The encoder's glass code disc needs a carrier on the motor shaft. Zero is the face on which the glass lies; plus points away from the motor.

The disc is 36 mm across and 1 mm thick, with a 12 mm hole. It is centred on its track under a microscope and then bonded, so it must be able to shift slightly. The shaft end is 7.97 mm in diameter and stops at +1. A lamp housing stands beside the carrier, outside radius 9.5, below the glass. The encoder's base is at −14, and a circuit board hangs at +4.5.

In assembly the carrier is slid until the glass lies on a shim, turned to match the magnets, and locked there from the side with a short hex key. It must not creep at 3000 r/min and about 95 °C. Six thousand a year.

Both height and angle are set on the shaft, so the hub needs a plain sliding bore and a lock that works anywhere. It has an 8 H7 bore and two M3 set screws, 90° apart and 6.5 below the glass, where a key reaches them from the side.

The body is 16 across and 11 long. That gives 4 mm of wall for the set screws' threads and a guided length of more than one bore diameter, which keeps the glass from tilting. A flange of 18 × 2 widens the seat for the bond and still clears the lamp housing by 0.5.

The pilot above the seat is 11.9 across in the disc's 12 mm hole. The 0.05 a side is the room for centring and for glue. It stands 1.5 high, through the 1 mm glass and clear of the board.

Aluminium 6061-T6 keeps inertia low and turns easily from bar, with the disc seat turned in a collet afterwards.

CAD program (FreeCAD, mm):

```python
"""Disc hub."""

import math
import FreeCAD as App
import Part
from FreeCAD import Vector

M3 = 3
DISC_HUB_D, DISC_HUB_L, DISC_FLANGE_D, DISC_FLANGE_T, DISC_PILOT_D, DISC_PILOT_H = 16, 11, 18, 2, 12, 1.5
SET_SCREW_DROP, SET_SCREW_ANGLES = 6.5, (240, 330)
DISC_HUB_BORE = 8
SHAFT_CHAMFER = 0.3


def polar(r, angle):
    return r * math.cos(math.radians(angle)), r * math.sin(math.radians(angle))


def rims(part, diameter, *heights):
    """Round edges of that diameter about the axis, at those heights."""
    return [e for e in part.Edges if isinstance(e.Curve, Part.Circle) and abs(2 * e.Curve.Radius - diameter) < 1e-3 and any(abs(e.CenterOfMass.z - z) < 1e-3 for z in heights)]


hub = Part.makeCylinder(DISC_HUB_D / 2, DISC_HUB_L, Vector(0, 0, -DISC_HUB_L))
flange = Part.makeCylinder(DISC_FLANGE_D / 2, DISC_FLANGE_T, Vector(0, 0, -DISC_FLANGE_T))
pilot = Part.makeCylinder((DISC_PILOT_D - 0.1) / 2, DISC_PILOT_H)
hub = hub.fuse(flange).fuse(pilot).removeSplitter()
hub = hub.cut(Part.makeCylinder(DISC_HUB_BORE / 2, DISC_HUB_L + DISC_PILOT_H + 2, Vector(0, 0, -DISC_HUB_L - 1)))
hub = hub.makeChamfer(SHAFT_CHAMFER, rims(hub, DISC_PILOT_D - 0.1, DISC_PILOT_H) + rims(hub, DISC_HUB_D, -DISC_HUB_L) + rims(hub, DISC_HUB_BORE, -DISC_HUB_L))
for angle in SET_SCREW_ANGLES:
    hub = hub.cut(Part.makeCylinder(M3 / 2, DISC_HUB_D, Vector(0, 0, -SET_SCREW_DROP), Vector(*polar(1, angle), 0)))

result = hub
Part.show(result)
```
